The front wheel of a crawler's rubber track sits in a fork that slides fore and aft to keep the track tight. At each end of the wheel's axle a guide is needed between the fork and the frame's cheek. The cheek has an open horizontal slot 50.6 mm high, centred on the axle. The guide sits on the fork's flat flank, held by an M8 countersunk screw into the axle's end; the thinner cheek is 8 mm, starts 0.5 beyond the flank, and has a cover plate directly outside it. It slides up to 40 mm when the track is adjusted and 12 mm in recoil, in gritty water, and carries about 850 N up or down. Production takes 240 a year.

A round disc is the simplest guide for a straight slot: it works at any angle, so nobody has to line it up while tightening its single screw. I turn it from 304 bar, 50 in diameter, which leaves 0.6 mm in the 50.6 slot for grit and paint.

It is 7 thick. Sitting on the fork's flank, it ends 1.5 short of the cheek's outer face while the fork runs central. The fork can shift sideways by 0.5 until its flank meets the cheek, and even then the disc is 1 mm clear of the cover plate. A disc as thick as the cheek, 8, would then be flush with the outer face and rub on the plate. For the same reason the screw head must not stand proud: the outer face is countersunk for an M8 head, about 4.5 deep, which leaves 2.5 mm of metal under it round the 9 mm bore.

Both rims have a 0.5 chamfer, so the disc enters the open slot without catching. The contact is a line 6 mm long under 850 N, at slow and rare movement, so it needs no bush or grease. When one spot wears, the screw is loosened and the disc turned to a fresh one.

The model, in build123d:

```python
"""Idler shoe."""

from build123d import *

CLEAR = {3: 3.4, 4: 4.5, 5: 5.5, 6: 6.6, 8: 9, 10: 11, 12: 13.5, 16: 17}
OUTER_T = 8
SHOE_D = 50
SHOE_T = OUTER_T - 1  # clear of the cover plate, even with the fork's flank against the cheek


def outline(points, plane=Plane.XY):
    """A closed outline; a third number rounds that corner."""
    with BuildSketch() as sketch:
        Polygon(*[p[:2] for p in points], align=None)
        for p in points:
            if len(p) > 2:
                fillet(sketch.vertices().sort_by_distance((p[0], p[1], 0))[0], p[2])
    return plane * sketch.sketch


def turned(points):
    """Half the section of a round piece from (diameter, z); a third number chamfers that corner."""
    corners, out = [Vector(p[0] / 2, p[1]) for p in points], []
    for k, (p, c) in enumerate(zip(points, corners)):
        near = (corners[k - 1], corners[(k + 1) % len(corners)])
        out += [c + (n - c).normalized() * p[2] for n in near] if len(p) > 2 else [c]
    return outline([(v.X, v.Y) for v in out], Plane.XZ)


def countersink(plane, places, d):
    """Seats for ISO 10642 heads."""
    with Locations(*[plane * Pos(*p) for p in places]):
        Cone(d / 2, 1.13 * d, 0.63 * d, align=(Align.CENTER, Align.CENTER, Align.MAX), mode=Mode.SUBTRACT)


with BuildPart() as part:
    revolve(turned([(CLEAR[8], 0), (SHOE_D, 0, 0.5), (SHOE_D, SHOE_T, 0.5), (CLEAR[8], SHOE_T)]), Axis.Z)
    countersink(Plane.XY.offset(SHOE_T), [(0, 0)], 8)

result = part.part
```
